This shaft spins a gripper's rotor with up to 1.5 N·m while a 5 mm rod slides inside it to work the jaws. Take z = 0 at the gripper's end face, forward positive. The rotor has a 30 mm register, 1.5 deep from z = 0, and screw holes at x = ±7, y = ±9. Two rocker ends dip to z = 0.9 within 5.5 mm of the axis. The front bearing, 15 mm bore, lies between z = -11 and -4, takes 360 N of rearward thrust, and allows shoulders up to 19.2 across. An 8 mm bore gear with a 2 x 2 x 6 key fills z = -45.2 to -37.7, and an 8 mm bearing floats behind it. Between the two bearings a sleeve of 10 mm bore slides on the shaft, joined to the rod by a 3 mm cross pin that travels from z = -31.7 to -18.7 and needs end stops. A sensor flag goes on the rear end. 300 a year, greased.

The diameters step down from front to back, 29.98, 17.4, 15, 9.95 and 8, so that bearing, sleeve and gear all slide on from the rear, and one chucking turns every journal true. Pre-hardened 42CrMo4 needs no heat treatment that could bend it later.

The 17.4 shoulder takes the thrust and stays within the bearing's inner ring; a 14.3 groove holds a snap ring behind it. The rod's bore is reamed to 5.1. A slot 3.12 wide and 16 long passes through both walls: the 13 mm stroke plus the pin, so its ends are the stops. It leaves walls 2.4 mm thick on either side to carry the torque. The step from 9.95 to 8 seats the gear, over a keyway 1.2 deep.

In front, a flange 2.5 thick fills the rotor's register and is tapped M2.5, with a 12 mm recess for the rockers. The rear end has an M3 thread for the flag and a centre for the tailstock. That centre is a 60° cone, 4 mm across at the end face and 0.87 deep down to the 3 mm thread. In a plain 90° countersink, a 60° tailstock point would bear only on the edge of the thread's mouth.

CAD program (FreeCAD, mm):

```python
"""Main shaft."""

import math
import FreeCAD as App
import Part
from FreeCAD import Vector

PITCH = {2: 0.4, 2.5: 0.45, 3: 0.5, 4: 0.7, 5: 0.8, 6: 1}  # ISO 261 coarse
LEAD = 0.3  # lead-in chamfer of small seats and ends
PIN_D = 3
PIN_WAY = 3.12  # slots in which such a pin runs
FRONT_BEARING = (15, 28, 7, 19.2)  # 6902: bore, outside, width, inner ring
SLIDE_BEARING = (15, 24, 5, 17.9)  # 6802
REAR_BEARING = (8, 16, 5, 10.6)  # 688
FRONT_BEARING_Z = -4
FRONT_SEAT_Z = FRONT_BEARING_Z - FRONT_BEARING[2]
SHAFT_GROOVE_D = 14.3
SHAFT_GROOVE_W = 1.1
FLANGE_D, FLANGE_FRONT, FLANGE_BACK = 29.98, 1.5, -1  # the shaft's flange
FLANGE_SCREWS = [(x, y) for x in (-7, 7) for y in (-9, 9)]
NOSE_D, NOSE_Z = 12, 0.3  # room for the rockers
SHOULDER_D, JOURNAL_END = 17.4, -13.3
STEM_D, GEAR_Z, SHAFT_END = 9.95, -37.7, -49.1
ROD_WAY_D, ROD_WAY_Z, ROD_DRILL_D, ROD_DRILL_Z = 5.1, -35.7, 4.9, -36.3  # reamed and drilled
END_TAP = 6
KEY_W = 2
KEY_L = 6
KEY_Z = -41.6
KEY_SHAFT = 1.2
SHUT, OPEN = -6, 7
DRIVER_Z = -22
DRIVER_LIP_T = 1.2
SLEEVE_PIN_Z = -DRIVER_LIP_T - SLIDE_BEARING[2] / 2
CROSS_PIN_Z = DRIVER_Z + SLEEVE_PIN_Z


def core(m):
    return round(m - PITCH[m], 2)


def drilled_depth(m, depth):
    return depth + 2 * PITCH[m]


def steps(*lengths):
    """The outline of a turned piece from (diameter, from, to, chamfer at from, chamfer at to), as (radius, z)."""
    points = []
    for d, start, end, first, last in lengths:
        way = math.copysign(1, end - start)
        points += [(d / 2 - first, start), (d / 2, start + way * abs(first))] if first else [(d / 2, start)]
        points += [(d / 2, end - way * abs(last)), (d / 2 - last, end)] if last else [(d / 2, end)]
    return points


def slot(length, width, y, z, depth):
    """A slot along z, centred on the given z, that runs from y in the direction of +y."""
    r = width / 2
    top, bottom = z + length / 2 - r, z - length / 2 + r
    a, b = Vector(r, y, bottom), Vector(r, y, top)
    c, d = Vector(-r, y, top), Vector(-r, y, bottom)
    wire = Part.Wire([
        Part.LineSegment(a, b).toShape(),
        Part.Arc(b, Vector(0, y, top + r), c).toShape(),
        Part.LineSegment(c, d).toShape(),
        Part.Arc(d, Vector(0, y, bottom - r), a).toShape(),
    ])
    return Part.Face(wire).extrude(Vector(0, depth, 0))


SHAFT_OUT = steps((REAR_BEARING[0], SHAFT_END, GEAR_Z, LEAD, 0), (STEM_D, GEAR_Z, JOURNAL_END, LEAD, 0),
                  (FRONT_BEARING[0], JOURNAL_END, FRONT_SEAT_Z - SHAFT_GROOVE_W, LEAD, 0),
                  (SHAFT_GROOVE_D, FRONT_SEAT_Z - SHAFT_GROOVE_W, FRONT_SEAT_Z, 0, 0),
                  (FRONT_BEARING[0], FRONT_SEAT_Z, FRONT_BEARING_Z, 0, 0), (SHOULDER_D, FRONT_BEARING_Z, FLANGE_BACK, 0, 0),
                  (FLANGE_D, FLANGE_BACK, FLANGE_FRONT, LEAD, LEAD))
ROD_BORE = steps((NOSE_D, FLANGE_FRONT, NOSE_Z, 0, 0), (ROD_WAY_D, NOSE_Z, ROD_WAY_Z, -LEAD, 0),
                 (ROD_DRILL_D, ROD_WAY_Z, ROD_DRILL_Z, 0, 0))
TAP_END = SHAFT_END + drilled_depth(3, END_TAP)
CENTRE_Z = SHAFT_END + 0.5 / math.tan(math.radians(30))  # 60 degree centre for the tailstock
END_BORE = steps((core(3), TAP_END, SHAFT_END + END_TAP, 0, 0), (3, SHAFT_END + END_TAP, CENTRE_Z, 0, 0)) + [(2, SHAFT_END)]
STOP_SLOT_Z, STOP_SLOT_L = CROSS_PIN_Z + (SHUT + OPEN) / 2, OPEN - SHUT + PIN_D

outline = SHAFT_OUT + ROD_BORE + [(0, ROD_DRILL_Z), (0, TAP_END)] + END_BORE
points = [Vector(r, 0, z) for r, z in outline]
section = Part.Face(Part.makePolygon(points + points[:1]))
shaft = section.revolve(Vector(0, 0, 0), Vector(0, 0, 1), 360)

for x, y in FLANGE_SCREWS:
    shaft = shaft.cut(Part.makeCylinder(2.5 / 2, FLANGE_FRONT - FLANGE_BACK, Vector(x, y, FLANGE_BACK)))

# the slot's ends are the stops of the grip axis
shaft = shaft.cut(slot(STOP_SLOT_L, PIN_WAY, -STEM_D, STOP_SLOT_Z, 2 * STEM_D))
shaft = shaft.cut(slot(KEY_L, KEY_W, REAR_BEARING[0] / 2 - KEY_SHAFT, KEY_Z, KEY_W))

result = shaft
Part.show(result)
```
